- The job: close the end of a folded sheet leg on a patio table and pass the load into it.
- The leg is 52 mm square outside and 49.6 mm inside, with inside bend radii of 1.2 mm. Two sides are full walls. The other two are lips that reach 17 mm from the outer faces, so the inner corner is open.
- At the leg's lower end, an M8 levelling stud stands on the leg's centre line, in a 14 mm square nut that is projection-welded to this part's upper face. At the upper end, an M6 screw on the same line holds the table top, and the legs must be able to shift about 1 mm to line up with the cabinet panels.
- Up to 800 N comes up through the stud.
- Outdoors, often wet.
- Eight per table, 160,000 a year.

At 160,000 a year, one plate for both ends halves the tooling. Its single 8.5 mm hole clears the M8 stud, and leaves the M6 screw 1.25 mm of play to each side for lining up the leg.

It is blanked and pierced in one stroke from 3.42 mm DC01 steel. Taken as a strip held at two sides, with 800 N spread over the nut's 14 mm, it sees 200 x (49.5 - 7) = 8.5 N·m. Across the hole, 36 mm of width gives a section modulus of 70 mm³, so the stress is 121 MPa, below the 140 MPa or so at which the softest DC01 yields. The other welded sides lower it further.

The outline is a 49.5 mm square, a sliding fit in the leg. The inner corner is cut off on the slant, because there is no wall there to weld to; the plate still runs 4 mm past each lip. Corner radii of 1.7 mm clear the leg's bends. The plate is welded in and powder coated.

CAD program (OpenSCAD, mm):

```openscad
// Leg plate.

$fn = 96;

LEG = 52;
LIP = 17;
LEG_T = 1.21;
PLATE_T = 3.42;
PLATE_HOLE = 8.5;

PLATE_HALF = LEG / 2 - LEG_T - 0.05;
PLATE_LIP = LIP - LEG / 2;
LEG_PLATE = [
    [-PLATE_HALF, -PLATE_HALF],
    [PLATE_HALF, -PLATE_HALF],
    [PLATE_HALF, PLATE_LIP + 4],
    [PLATE_LIP + 4, PLATE_HALF],
    [-PLATE_HALF, PLATE_HALF]
];

// Flat blank with round corners; holes are [diameter, x, y].
module plate(outline, t, r, holes = []) {
    linear_extrude(height = t)
        difference() {
            offset(r = r) offset(delta = -r) polygon(outline);
            for (h = holes)
                translate([h[1], h[2]]) circle(d = h[0]);
        }
}

plate(LEG_PLATE, PLATE_T, 1.7, [[PLATE_HOLE, 0, 0]]);
```
